Hotel staff need two push buttons on a robot's roof now and then; guests should neither see nor press them. This cover hides them. Datum: the middle between the buttons, on the flat roof; x across, y rearward.
- The buttons sit in a well, 64 × 30 mm, and stay below the roof's surface.
- Two magnets, 5 mm across and 1.5 mm thick, lie flush in the roof at x = ±42 mm. The cover carries matching ones and is held by nothing else.
- The roof is flat for 24 mm in front, up to the rounded foot of a raised disc that stands 13 mm high there, and for 32 mm behind.
- A pocket in the roof, 6 mm across, 4 mm long and 0.6 mm deep, with its middle at x = 0, y = 23 mm, takes the stub of the cover's gate.
- Staff lift it off with one hand, without a tool.
- Drinks may be spilled on it, and it will be dropped on hard floors.
- It should match the glossy black roof.
- 2,000 a year.

A light cap that gets dropped calls for a tough plastic, so it is PC-ABS with 2 mm walls, moulded in gloss black and drawn upward. The gate sits at the middle of the rear rim, over the roof's pocket, and its stub is cut to less than 0.6 mm.

At its foot it is 128 × 48 mm. That covers the well with 9 mm to spare in front and behind, and takes in the magnets with room at both ends. In front it just reaches the rounded foot of the raised disc, with no room to spare; behind, 8 mm stay free.

It stands 15 mm high. All sides lean by 30° and the upper edge is rounded to 8 mm; drinks run off, and a sleeve slides over it rather than knocking it off.

Fingers slide off it too. Squeezed on slopes of 30°, it rises only with friction above tan 30° = 0.58, which wet fingers on gloss plastic don't have, and in front the disc leaves them little room. The rim therefore has a notch at one end, 20 mm wide and 8 mm high, for a fingertip to lift it by. The notch opens downward and its sides lean by 2°, so the mould needs no slide for it. Anyone who looks down through it sees only the roof.

Drinks that run off stand on the flat roof. They creep under the rim, which has no seal, and through the notch and the gate's pocket, and without a lip they run into the well with the buttons. The roof's designer is therefore asked for a raised lip round the well, 3 mm high and 1.5 mm thick. The cover has room for it inside: 3 mm stay free in front and behind, and about 5 mm to the magnets' posts.

The magnets must lie level with the rim to meet those in the roof. Two hollow posts, 6.6 mm across at their ends, therefore come down from the cap's top to the rim, each with a pocket 5.1 mm wide and 1.5 mm deep. The magnets are glued in. The posts taper by 0.5° outside and 0.25° inside, so the same upward pull frees them. Where they meet the cap's top, their walls are 1.17 mm thick, 59% of its 2 mm; the usual limit is 60%. Posts 7 mm across that taper by 1° would have 1.65 mm there, 83%, and sink marks would show in the gloss. Round the magnets the slimmer posts keep a wall of 0.75 mm, which the glued magnets back up.

CAD program (CadQuery, mm):

```python
"""Button cover."""

import math
import cadquery as cq

POD = (128, 48)
POD_H = 15
POD_SLOPE = 30
MAGNET_X = 42
NOTCH = (20, 8)  # width and height


def slope(degrees):
    return math.tan(math.radians(degrees))


def taper(start, way, length, d, draft):
    """A round pin from start along way that widens by draft degrees a side."""
    return cq.Solid.makeCone(
        d / 2, d / 2 + length * slope(draft), length, cq.Vector(*start), cq.Vector(*way)
    )


def drafted(size, radius, height, draft):
    """A round-cornered block that narrows by draft degrees over its height."""
    less = height * slope(draft)
    bottom = cq.Sketch().rect(size[0], size[1]).vertices().fillet(radius)
    top = (
        cq.Sketch()
        .rect(size[0] - 2 * less, size[1] - 2 * less)
        .vertices()
        .fillet(radius - less)
    )
    return (
        cq.Workplane("XY")
        .placeSketch(bottom, top.moved(cq.Location(cq.Vector(0, 0, height))))
        .loft(ruled=True)
    )


def pod(inset):
    across = inset / math.cos(math.radians(POD_SLOPE))
    hump = drafted([s - 2 * across for s in POD], 20 - across, POD_H - inset, POD_SLOPE)
    return hump.faces(">Z").edges().fillet(8 - inset)


cover = pod(0).cut(pod(2))

for x in (-MAGNET_X, MAGNET_X):  # magnet seats, with walls thin enough to leave no sink marks
    cover = (
        cover.union(taper((x, 0, 0), (0, 0, 1), POD_H - 1.8, 6.6, 0.5))
        .cut(taper((x, 0, 0), (0, 0, 1), POD_H - 2, 4.6, -0.25))
        .cut(cq.Workplane("XY", origin=(x, 0, 0)).circle(5.1 / 2).extrude(1.5))
    )

# a fingertip lifts the cover here
low, high = NOTCH[0] / 2, NOTCH[0] / 2 - NOTCH[1] * slope(2)
notch = (
    cq.Sketch()
    .polygon([(-low, 0), (low, 0), (high, NOTCH[1]), (-high, NOTCH[1]), (-low, 0)])
    .vertices(">Y")
    .fillet(3)
)
cover = cover.cut(
    cq.Workplane("YZ", origin=(POD[0] / 2, 0, 0)).placeSketch(notch).extrude(12, both=True)
)

result = cover
```
